Two pumps, one running and one on standby, feed three filters side by side. Design the pipe between them, which lies level across the cabinet. Places are in mm from its middle.

Connections, all welded on:
- from below at ±200, the pumps' branches, 114.3 outside with 6 wall;
- from below at -390, 0 and +390, the filters' branches, 88.9 outside with 5.5 wall;
- on top at +50, +200 and +400, threaded bosses with 24.8 spigots, for air vent, pressure sensor and relief valve.

Stock U-bolts of 10 mm rod hold the pipe at ±455. The cabinet's panels leave ±530 free, and each end also needs a 10 mm closing disc.

The three filters should get equal shares, whichever pump runs. Flow: 1,138 l/min of water and glycol. Rated pressure: 10 bar. Yearly number: 300.

Equal shares come from a pipe in which pressure hardly changes along its length. With 140 mm outside and a 3 mm wall the coolant moves at 0.9 m/s at most, as a third of it leaves the pump's branch the other way. Its velocity head is then 0.5 x 1,020 x 0.9² = 0.4 kPa, and the filters' inlets can differ by little more than that. A 114.3 mm pipe with the same wall would run at up to 1.4 m/s and more than double it.

The length is 940 mm. The outer filter branches end at 434 mm from the middle and the U-bolts need 450 to 460, so the pipe runs on to 470. With its discs it ends at 480, well inside the panels.

It is sawn from 316 tube, and the openings are milled to the branches' bores, 102.3 and 77.9 mm, so no step disturbs the flow. At a pump opening the branch's 6 mm wall helps to carry the load: about 232 mm² of metal against 6,650 mm² under pressure, or 29 MPa at 10 bar.

The part in CadQuery (millimetres):

```python
"""Discharge manifold."""

import cadquery as cq

WALL = 3
SIDES = (-1, 1)
DN80_D, DN80_WALL = 88.9, 5.5  # the wall is that of a grooved end, schedule 40
DN100_D, DN100_WALL = 114.3, 6
DN125_D = 140  # stock tube 140 for pipe 139.7
BOSS_HOLE = 25
PUMP_X = 200
MANIFOLD_L = 940
FILTER_X = (-390, 0, 390)
BOSS_X = (200, 50, 400)

SMALL_HOLE = DN80_D - 2 * DN80_WALL
PUMP_HOLE = DN100_D - 2 * DN100_WALL


def openings(xs, d, depth):
    """Cutters from the pipe's axis, up or (with a negative depth) down."""
    return cq.Workplane("XY").pushPoints([(x, 0) for x in xs]).circle(d / 2).extrude(depth)


header = (
    cq.Workplane("YZ", origin=(-MANIFOLD_L / 2, 0, 0))
    .circle(DN125_D / 2)
    .circle(DN125_D / 2 - WALL)
    .extrude(MANIFOLD_L)
    .cut(openings([s * PUMP_X for s in SIDES], PUMP_HOLE, -DN125_D))
    .cut(openings(FILTER_X, SMALL_HOLE, -DN125_D))
    .cut(openings(BOSS_X, BOSS_HOLE, DN125_D))
)

result = header
```
